When the motor cable is unplugged, the spindle's socket must be closed against dust, and the closure must not get lost.

The socket has a 30 square flange with four M3 screws at ±12 both ways, on a flat wall with a 20 hole. The joint between flange and wall also needs a seal. From the flange's back, the socket stands 13 out. Its thread is M23 x 1, and its front rim is 22 across. With the cable plugged in, the closure has to hang clear to one side. It is opened and closed by hand, often with gloves, for years. 4,000 a year.

A soft part can be seal, tether and lid at once, so all three are one TPE moulding.

The seal is a plate 30 square and 1.5 thick with the flange's holes. The socket's own screws clamp it, and so hold the cap captive with no further fastener.

From one edge runs a strap 7.5 wide and 1.5 thick, thin enough to bend along its length. It is moulded with the cap standing open beside the socket, so it springs clear of the plug by itself.

The cap is 27 outside and 7.5 deep. Its bore is 22.2, under the 23 thread: the crests sink into the soft wall and hold it, and it pushes on without turning. A step inside, 1 mm above the floor, meets the socket's rim as a second seal. A 9 mm wide tab gives a gloved finger something to pull.

The part in build123d (millimetres):

```python
"""Dust cap. Socket gasket, strap and cap in one."""

from build123d import *

CLEAR = {3: 3.4, 4: 4.5, 5: 5.5}  # clearance holes
PLUG_FLANGE = 30
PLUG_SCREWS = [(x, y) for x in (-12, 12) for y in (-12, 12)]
PLUG_HOLE = 20
LID_X, LID_Z, STRAP_W, STRAP_R = -22, 33, 7.5, 5
LID_OD, LID_ID, LID_L, LID_RIM, LID_T = 27, 22.2, 7.5, 29, 1.5  # the crests of the socket's thread sink into its bore
LID = Plane((LID_X, 0, LID_Z), (0, 0, 1), (1, 0, 0))


def turned(outline, mode=Mode.ADD):
    """Revolves an outline of (diameter, z) about z."""
    with BuildSketch(Plane.XZ) as half:
        Polygon(*[(d / 2, z) for d, z in outline], align=None)
    revolve(half.sketch, Axis.Z, mode=mode)


def lid_room():
    """The hollow of the dust cap, with a sealing step and a shallow dish."""
    with BuildPart() as room:
        turned([(0, -0.4), (10, -0.4), (11, 0), (LID_ID - 3, 0), (LID_ID - 2.8, 1), (LID_ID, 1), (LID_ID + 0.2, LID_L), (0, LID_L)])
    return LID * room.part


with BuildPart() as cap:
    with BuildSketch():
        RectangleRounded(PLUG_FLANGE, PLUG_FLANGE, 3)
    extrude(amount=LID_T)
    Hole(PLUG_HOLE / 2)
    with Locations(*PLUG_SCREWS):
        Hole(CLEAR[3] / 2)
    with BuildSketch(Plane.XZ):
        with BuildLine():
            FilletPolyline((1 - PLUG_FLANGE / 2, LID_T / 2), (LID_X - LID_T / 2, LID_T / 2), (LID_X - LID_T / 2, LID_Z - LID_ID / 2), radius=STRAP_R)
        trace(line_width=LID_T)
    extrude(amount=STRAP_W / 2, both=True)
    with BuildSketch(LID):
        Circle(LID_RIM / 2)
        with Locations((LID_RIM / 2, 0)):
            SlotOverall(13, 9)  # pull tab
    extrude(amount=-LID_T)
    with BuildSketch(LID):
        Circle(LID_OD / 2)
    extrude(amount=LID_L, taper=1.5)
    add(lid_room(), mode=Mode.SUBTRACT)

result = cap.part
```
